Base of a bench shaker: it carries the drive and keeps the instrument from walking. 2,000 a year.

Datum: x from the middle, y to the rear, z from the bench; mm.

- Driven shaft (0, 49.5): two 22 × 7 bearings, at z 20–27 and 37–44.
- Idlers (±48, 18.5), (38, 92.5): 22 × 7 bearings from z 25.4, under 1.6 wave springs; 0.15 sideways float in 1.5 O-rings.
- M4 seats: motor (−39, 127), (−77, 86), z 51; duct (−9, 107), (12, 107), z 49.5; rear panel (−15, 131), (45, 131), z 27; cables and earths (−46.5, −34), (−60, −12), (48, 66), (78, 84), (−78, −28), z 27.
- M3 seats, z 31: supply (15 ± 47.6, −30 ± 22.2); board (±61, −83 ± 19).
- M4 feet from below: (±76, −90), (±76, 124); shell's foot towers end at z 15, its floor lower.
- Housing room: 186 wide, y −117 (front bowed, R 382) to 142, less 15 mm posts at (±80, −66), (±76, 62).
- Turning about the driven shaft: counterweight, radius 18–39.5, z 27.3–40; pulley's cup over the hub, 35 across, z 40–48.
- Rear panel's foot: x −35 to 89, y 125 to 141, z 27–28.5, its corner at (−35, 125) cut off 9 × 9.
- Rotating load: 84 N, largely balanced.

The part has to be heavy and has to hold four crank centres true to each other. Cast iron does both: a 10 mm deck of about 400 cm³ weighs 2.9 kg at 7.2 g/cm³, and sand casting brings hubs and posts up from it in one piece with 2° draft.

The hubs are 30 mm across at the top, which leaves 4 mm round a 22 mm bearing. The driven shaft's seat is bored 0.01 under the ring for a press fit, as its load turns with the shaft. The idlers' seats are 22.3 mm with an O-ring groove, so those rings can shift as the plate above grows. Each seat has a shoulder below and a circlip groove above.

All seats, pads and blind threads are machined in one set-up, with the casting held by its foot holes. The hubs have 3 mm root radii, the posts and bosses 1.5 mm. The deck is notched at the sides to pass the housing's posts.

The motor posts are 10 mm across at the top, like the duct's, which have the same M4 thread. At 13 mm, the post at (−39, 127) would clear the rear panel's foot by only 0.3 mm, and a sand casting can be 0.5 mm out or more. At 10 mm it is 5.8 mm in radius beside the foot, whose cut corner passes 7.8 mm from its axis, which gives 1.9 mm.

The model, in CadQuery:

```python
"""Chassis."""

import math
import cadquery as cq


def four(x, y, about=(0, 0)):
    return [(about[0] + i * x, about[1] + j * y) for j in (-1, 1) for i in (-1, 1)]


WALL = 3
HALF = 97.5
POSTS = [(-80, -66), (80, -66), (-76, 62), (76, 62)]
FEET = four(76, 107, (0, 17))
FOOT_H = 12
THROW, TOP_Y = 1.5, 51
AXIS = (0, TOP_Y - THROW)
IDLERS = {"left idler": (-48, -31), "right idler": (48, -31), "rear idler": (38, 43)}
PINS = [(0, 0), *IDLERS.values()]
CRANKS = [(x, y + AXIS[1]) for x, y in PINS]
BEARING_D = 22
BEARING_W = 7
RELIEF_D = 19
GROOVE_D = 23
GROOVE_W = 1.1
SEAT_DEPTH = 10
SEAT_D, SEAT_LEAD_IN = BEARING_D - 0.01, 0.5  # M7, as the load runs round the outer rings
FLOAT_D = 22.3
CORD_GROOVE_D = 24.4
CORD_GROOVE_W = 2
WAVE_H = 1.6
DECK_Z, DECK_T, PAD_H, BOSS_H, HUB_D = FOOT_H + WALL, 10, 2, 6, 30
DECK_TOP = DECK_Z + DECK_T
DECK_W, DECK_FRONT, DECK_REAR, DECK_CORNER, POST_ROOM, CAST_DRAFT = 177, -108, 139, 14, (10.5, 11), 2
HUB_TOP, IDLER_TOP, MOTOR_SEAT, SLEEVE_H = 47, 37, 51, 10
MAIN_Z, IDLER_Z = HUB_TOP - SEAT_DEPTH + BEARING_W, IDLER_TOP - SEAT_DEPTH + BEARING_W - WAVE_H  # the cranks' shoulders
MAIN_SPAN = 2 * BEARING_W + SLEEVE_H
MOTOR_POSTS = [(-39, 127), (-77, 86)]
BACK_HOLES, PAD_TOP, BOSS_TOP = [(-15, 131), (45, 131)], DECK_TOP + PAD_H, DECK_TOP + BOSS_H
SUPPLY = (15, -30)
SUPPLY_HOLES = four(47.6, 22.2)
BOARD = (0, -83)
BOARD_HOLES = four(61, 19)
DECK_CLIPS = {"stack": ((-46.5, -34), 0), "motor": ((-60, -12), 0), "mains": ((48, 66), 180)}  # screw, turn
DECK_CLIP_HOLES, DECK_EARTHS = [place for place, _ in DECK_CLIPS.values()], [(78, 84), (-78, -28)]
DUCT_PIT = (49.5, [(-27, 120), (-27, 99), (17.5, 99), (34, 120)])
DUCT_POSTS = [(-9, 107), (12, 107)]


def cone(d, h, draft):
    """A drafted round, d across at its narrow end: the top."""
    return cq.Solid.makeCone(d / 2 + h * math.tan(math.radians(draft)), d / 2, h)


def rods(places, d, low, high):
    return cq.Workplane("XY", origin=(0, 0, low)).pushPoints(places).circle(d / 2).extrude(high - low)


def shifted(holes, by):
    return [(x + by[0], y + by[1]) for x, y in holes]


def chassis_bosses():
    """Places, diameter and top of all that stands on the deck."""
    return [(CRANKS[:1], HUB_D, HUB_TOP), (CRANKS[1:], HUB_D, IDLER_TOP), (MOTOR_POSTS, 10, MOTOR_SEAT), (DUCT_POSTS, 10, DUCT_PIT[0]),  # the rear panel's foot passes close to a motor post
            (shifted(SUPPLY_HOLES, SUPPLY) + shifted(BOARD_HOLES, BOARD), 7, BOSS_TOP), (BACK_HOLES + DECK_CLIP_HOLES + DECK_EARTHS, 11, PAD_TOP)]


def is_root(edge):
    """A full circle on the deck's top, where a boss stands."""
    return edge.geomType() == "CIRCLE" and edge.IsClosed() and abs(edge.Center().z - DECK_TOP) < 1e-4


def chassis_casting():
    deck = (
        cq.Sketch()
        .push([(0, (DECK_FRONT + DECK_REAR) / 2)])
        .rect(DECK_W, DECK_REAR - DECK_FRONT)
        .push([(x + math.copysign(HALF / 2 - POST_ROOM[0], x), y) for x, y in POSTS])
        .rect(HALF, 2 * POST_ROOM[1], mode="s")
        .reset()
        .vertices("not <Y")
        .fillet(1.9)
        .reset()
        .vertices("<Y")
        .fillet(DECK_CORNER)
        .reset()
    )
    casting = cq.Workplane("XY", origin=(0, 0, DECK_Z)).placeSketch(deck).extrude(DECK_T, taper=CAST_DRAFT)
    for places, d, top in chassis_bosses():
        boss = cone(d, top - DECK_TOP, CAST_DRAFT)
        for x, y in places:
            casting = casting.union(cq.Workplane(obj=boss.translate(cq.Vector(x, y, DECK_TOP))))
    casting = casting.edges().filter(lambda e: is_root(e) and e.radius() > 7).fillet(3)
    return casting.edges().filter(lambda e: is_root(e) and e.radius() < 7).fillet(1.5)


def seat_cutter(d, floor, groove, mouth):
    """A bore with a shoulder under the outer ring, a circlip's groove above it and a lead-in."""
    return (
        cq.Workplane("XZ")
        .polyline([
            (0, 0),
            (RELIEF_D / 2, 0),
            (RELIEF_D / 2, floor),
            (d / 2, floor),
            (d / 2, groove),
            (GROOVE_D / 2, groove),
            (GROOVE_D / 2, groove + GROOVE_W),
            (d / 2, groove + GROOVE_W),
            (d / 2, mouth - SEAT_LEAD_IN),
            (d / 2 + SEAT_LEAD_IN, mouth),
            (0, mouth),
        ])
        .close()
        .revolve(360, (0, 0, 0), (0, 1, 0))
    )


MAIN_SEAT, IDLER_SEAT = (SEAT_D, MAIN_Z - MAIN_SPAN, MAIN_Z, HUB_TOP), (FLOAT_D, IDLER_Z - BEARING_W, IDLER_Z + WAVE_H, IDLER_TOP)
CORD_Z = IDLER_Z - BEARING_W / 2


def chassis_threads():
    """Places, thread, mouth and depth of the blind threads."""
    return [(places, d, top, depth) for (places, _, top), (d, depth) in zip(chassis_bosses()[2:], ((4, 11), (4, 8), (3, 8), (4, 8)))]


TAP_DRILL, RUN_OUT = {3: 2.5, 4: 3.3}, 2.5


chassis = chassis_casting()
chassis = chassis.cut(seat_cutter(*MAIN_SEAT).translate((*CRANKS[0], 0)))
for x, y in CRANKS[1:]:
    chassis = chassis.cut(seat_cutter(*IDLER_SEAT).translate((x, y, 0)))
chassis = chassis.cut(rods(CRANKS[1:], CORD_GROOVE_D, CORD_Z - CORD_GROOVE_W / 2, CORD_Z + CORD_GROOVE_W / 2))
for places, d, top, depth in chassis_threads():
    chassis = chassis.cut(rods(places, d, top - depth, top))
    chassis = chassis.cut(rods(places, TAP_DRILL[d], top - depth - RUN_OUT, top))
chassis = chassis.cut(rods(FEET, 4, 0, 100))

result = chassis
```
